A servo in a robot's leg turns the next joint through a toothed belt, and this is the wheel on the servo, eight a year. With z = 0 on the servo's output (46 mm across, 20 mm pilot, eight M3 on a 36 mm circle), the wheel passes a 48 mm opening in a plate whose outer face is at z = 4; the belt has 52 teeth of 8 mm pitch (groove H8M, ISO 13050), runs from z = 6.5 to 26.5, and drives an equal wheel 112 mm away that guides its inner edge. The torque is 44.7 N m but the output bears only 370 N sideways, so a fixed stub brings a 42 mm bearing, 7 mm wide, into the wheel from above, at z = 13 to 20; a bridge leaves room up to z = 28.5 and 67 mm across.

Equal wheels at 112 mm use 28 of the belt's 52 teeth on the straight runs, which leaves 24 teeth for each wheel. The pitch diameter is 61.1 mm, so 44.7 N m pulls with 1,460 N. That is four times what the servo bears, and the bearing has to take it.

I therefore hollow the wheel. A 42 mm bore runs from the top down to a 6 mm web that is screwed to the servo. The bearing sits in the belt's middle plane, so the pull doesn't tilt the wheel. Between bore and tooth roots 5.3 mm of metal remains.

The toothed face is 21 mm wide, 0.5 mm more than the belt on each side. There is one flange only, 64 mm across, on the outer edge; the other wheel guides the inner one. That leaves the boss side open, and the teeth are milled from there in 6061-T6. The bore and flange side follow in soft jaws.

The part in CadQuery (millimetres):

```python
"""Drive pulley."""

import math
import cadquery as cq

PLATE = 6
LEAD = 0.5                      # lead-in chamfer of seats and pilots
CLEAR = {3: 3.4, 4: 4.5, 5: 5.5}
B6806_OUTSIDE = 42
LEG_SERVO_HORN, LEG_SERVO_CIRCLE, LEG_SERVO_PILOT = 46, 36, 20
BELT_WIDTH = 20
BELT_EDGE, BELT_PLAY = 2.5, 0.5     # above the side plate; to each flange
PULLEY_TEETH, PULLEY_D, PULLEY_FLANGE = 24, 59.74, (64, 1)
GROOVE_DEPTH, GROOVE_R, GROOVE_FLANK, GROOVE_TIP = 3.53, 2.675, 11.3, 0.874     # groove H8M of ISO 13050
PULLEY_FACE = BELT_WIDTH + 2 * BELT_PLAY
SLIDE_FLOOR = 4


def sin(a):
    return math.sin(math.radians(a))


def cos(a):
    return math.cos(math.radians(a))


def both_sides(corners):
    """Completes the +y half of an outline."""
    return corners + [(c[0], -c[1], *c[2:]) for c in reversed(corners) if c[1]]


def toothed_rim():
    r = PULLEY_D / 2
    centre = r - GROOVE_DEPTH + GROOVE_R
    flank = [(centre - GROOVE_R * sin(GROOVE_FLANK) + s * cos(GROOVE_FLANK), GROOVE_R * cos(GROOVE_FLANK) + s * sin(GROOVE_FLANK)) for s in (0, GROOVE_DEPTH)]
    groove = (
        cq.Workplane("XY")
        .polyline(both_sides(flank))
        .threePointArc((r - GROOVE_DEPTH, 0), flank[0])
        .close()
        .extrude(PULLEY_FACE)
    )
    rim = cq.Workplane("XY").circle(r).extrude(PULLEY_FACE)
    for k in range(PULLEY_TEETH):
        rim = rim.cut(groove.rotate((0, 0, 0), (0, 0, 1), 360 * k / PULLEY_TEETH))
    return (
        rim.edges("|Z")
        .filter(lambda e: abs(math.hypot(e.Center().x, e.Center().y) - r) < 0.001)
        .fillet(GROOVE_TIP)
    )


def pulley(boss, teeth_z, flange_z):
    """z = 0 lies on the servo's output."""
    flange_d, flange_height = PULLEY_FLANGE
    height = boss + PULLEY_FACE + flange_height
    flange = cq.Workplane("XY", origin=(0, 0, flange_z)).circle(flange_d / 2).extrude(flange_height)
    return (
        cq.Workplane("XY")
        .circle(LEG_SERVO_HORN / 2)
        .extrude(boss)
        .union(toothed_rim().translate((0, 0, teeth_z)))
        .union(flange)
        # bearing seat
        .faces(">Z").workplane(origin=(0, 0, 0))
        .hole(B6806_OUTSIDE, height - PLATE)
        .faces(">Z").edges(cq.selectors.RadiusNthSelector(0))
        .chamfer(LEAD)
        # servo pilot
        .faces("<Z").workplane(origin=(0, 0, 0))
        .hole(LEG_SERVO_PILOT, PLATE)
        .faces("<Z").edges(cq.selectors.RadiusNthSelector(0))
        .chamfer(LEAD)
        # horn screws
        .faces("<Z").workplane(origin=(0, 0, 0))
        .polarArray(LEG_SERVO_CIRCLE / 2, 22.5, 360, 8)
        .hole(CLEAR[3], PLATE)
    )


teeth = SLIDE_FLOOR + BELT_EDGE - BELT_PLAY

result = pulley(teeth, teeth, teeth + PULLEY_FACE)
```
